Close the front of an actuator's hollow rod and connect it to the load, with 7,562 N peak both ways. The same piece admits grease and holds a stop pad.

Datum: the rod's front face.
- Rod: 30 mm outside, M26 x 1 internal thread 11.5 mm deep, then a 24 mm bore.
- Inner tube: 18 mm outside, 16 mm bore, starts 11.4 mm behind the face. Seal inside it with a 1.5 mm O-ring; grease must reach the gap between tube and rod.
- Load side: male M16 x 1.5, 34.3 mm of thread.
- Grease port: 1/4-28 UNF, reached from the side.
- Stop pad: push-in stem 10.3 mm across, 4 mm long, facing rearward 19 mm behind the face. A striker through it, whose 7 mm shank ends flush with the stem, must bottom after 3 mm of squeeze.

It is washed down daily and must take a spanner. 400 a year.

Everything but the port, duct and flats is round, so this is a turned part, in 316 because the front stands in wash water.

The collar is 30 mm like the rod, 17.3 mm long, with flats 27 mm apart. The weakest section is the 13.7 mm relief behind the M16 thread: 7,562 / 147 = 51 MPa.

Behind the M26 thread an 8 mm spigot, 15.85 mm across, enters the inner tube with its O-ring. A 10 mm hole in its end grips the pad's stem. It is 7 mm deep: 4 for the stem and 3 for the squeeze.

The port is tapped into a small flat on the collar. From it a 2.5 mm duct, tilted 9 degrees, runs back and comes out beside the spigot, in front of the grease gap. The tilt lets one straight drilling from the gap meet the port near its floor, about 7 mm from the axis, and not halfway up its thread, where a grease fitting would cover it. The gap also opens on to the M26 thread, which has no O-ring: thread lock must seal it, to keep grease in and wash water out.

CAD program (build123d, mm):

```python
"""Rod end."""

import math
from build123d import *

EDGE = 0.5  # edge break and lead-in
SMALL_EDGE = 0.3
DRILL_POINT = 140
PITCH = {3: 0.5, 4: 0.7, 6: 1, 8: 1.25}
CORE = {3: 2.5, 4: 3.3, 6: 5, 8: 6.8}
RELIEF_W = 2
RELIEF_OUT = 1.5  # a male relief lies this far under the thread's diameter
GLAND_DEPTH = 1.2
GLAND_W = 2
ROD_D = 30
END_THREAD, END_THREAD_L = 26, 11  # screws into the rod's front end
GREASE_BORE = 16
GREASE_PLAY = 0.15
END_SPIGOT_L = 8
END_GLAND_Z = -16
PAD_STEM_D = 10
PAD_STEM_L = 4
PAD_SQUEEZE = 3  # then the striker's shank meets the floor of its hole
END_REAR = -END_THREAD_L - END_SPIGOT_L
COLLAR_L = 17.3
COLLAR_FLATS, FLATS_FROM = 27, 4
STUD_D = 16
STUD_L = 37.3
STUD_THREAD_L = 34.3
STUD_RELIEF = 13.7
PORT_D = 6.35
PORT_CORE = 5.5
PORT_Z, PORT_FACE, PORT_FLAT_W, PORT_TAP, PORT_DEPTH = 8.5, 14, 10, 7.8, 9.5
DUCT_D, DUCT_R, DUCT_ANGLE, DUCT_L = 2.5, 9.6, 9, 19  # from the port to the gap round the grease tube
END_OUT = [(GREASE_BORE - GREASE_PLAY, END_REAR, EDGE), (GREASE_BORE - GREASE_PLAY, -END_THREAD_L), (END_THREAD, -END_THREAD_L, 0.7), (END_THREAD, 0), (ROD_D, 0, SMALL_EDGE),
           (ROD_D, COLLAR_L, 1), (STUD_D, COLLAR_L), (STUD_D, COLLAR_L + STUD_L, 1.2)]
END_GLAND = (GREASE_BORE - 2 * GLAND_DEPTH, END_GLAND_Z, GLAND_W)
END_RELIEF = (END_THREAD - RELIEF_OUT, -RELIEF_W, RELIEF_W)
END_STUD_RELIEF = (STUD_RELIEF, COLLAR_L, STUD_L - STUD_THREAD_L)


def contour(points, bore=False):
    """The outline as (diameter, z), with its chamfers cut."""
    beyond = 1000 if bore else 0
    corners = [(beyond, points[0][1]), *points, (beyond, points[-1][1])]
    out = []
    for before, (d, z, *size), after in zip(corners, corners[1:], corners[2:]):
        if not size:
            out.append((d, z))
            continue
        for other in (before, after):
            share = size[0] / math.hypot((other[0] - d) / 2, other[1] - z)
            out.append((d + (other[0] - d) * share, z + (other[1] - z) * share))
    return out


def section(points, bore=False):
    """Half section between an outline and the Z axis."""
    line = [(d / 2, z) for d, z in contour(points, bore)]
    with BuildSketch(Plane.XZ) as half:
        with BuildLine():
            Polyline((0, line[0][1]), *line, (0, line[-1][1]), close=True)
        make_face()
    return half.sketch


def band(d0, d1, z, width):
    """Half section of a plain ring or groove."""
    with BuildSketch(Plane.XZ) as half:
        with Locations(((d0 + d1) / 4, z + width / 2)):
            Rectangle(abs(d1 - d0) / 2, width)
    return half.sketch


def outer_groove(groove, d):
    return band(groove[0], d + 1, *groove[1:])


def polar(r, angle):
    return r * math.cos(math.radians(angle)), r * math.sin(math.radians(angle))


def radial(r, angle, z):
    """A plane that faces outward, with its Y along the centre line."""
    return Plane((*polar(r, angle), z), x_dir=(*polar(1, angle + 90), 0), z_dir=(*polar(1, angle), 0))


def point_depth(d):
    return d / 2 / math.tan(math.radians(DRILL_POINT / 2))


def drilled(d, depth):
    """A drilled blind hole, down from z = 0."""
    with BuildPart() as hole:
        revolve(section([(d, -depth), (d, 0)]), Axis.Z)
        with Locations((0, 0, -depth)):
            Cone(0, d / 2, point_depth(d), align=(Align.CENTER, Align.CENTER, Align.MAX))
    return hole.part


def drill_depth(d, depth):
    """The core hole under a blind thread."""
    return depth + (1 if d == 3 else 3 * PITCH[d])


def tapped(d, depth, core=None, core_depth=None):
    """A blind tapped hole, down from z = 0."""
    with BuildPart() as hole:
        add(drilled(core or CORE[d], core_depth or drill_depth(d, depth)))
        Cylinder(d / 2, depth, align=DOWN)
    return hole.part


UP = (Align.CENTER, Align.CENTER, Align.MIN)
DOWN = (Align.CENTER, Align.CENTER, Align.MAX)
CUT = Mode.SUBTRACT

with BuildPart() as end:
    revolve(section(END_OUT), Axis.Z)
    revolve(outer_groove(END_GLAND, GREASE_BORE), Axis.Z, mode=CUT)
    revolve(outer_groove(END_RELIEF, END_THREAD), Axis.Z, mode=CUT)
    revolve(outer_groove(END_STUD_RELIEF, STUD_D), Axis.Z, mode=CUT)
    with Locations((0, 0, END_REAR)):
        Cylinder(PAD_STEM_D / 2, PAD_STEM_L + PAD_SQUEEZE, align=UP, mode=CUT)
    with Locations((0, 0, FLATS_FROM)):
        with GridLocations(COLLAR_FLATS + ROD_D, 0, 2, 1):  # spanner flats
            Box(ROD_D, ROD_D, COLLAR_L, align=UP, mode=CUT)
    with Locations(radial(PORT_FACE, 90, PORT_Z)):
        Box(ROD_D, PORT_FLAT_W, ROD_D, align=UP, mode=CUT)
        add(tapped(PORT_D, PORT_TAP, PORT_CORE, PORT_DEPTH), mode=CUT)
    with Locations(Pos(0, DUCT_R, -END_THREAD_L) * Rot(180 + DUCT_ANGLE, 0, 0)):
        add(drilled(DUCT_D, DUCT_L), mode=CUT)
        Cylinder(DUCT_D / 2, 1, mode=CUT)

result = end.part
```
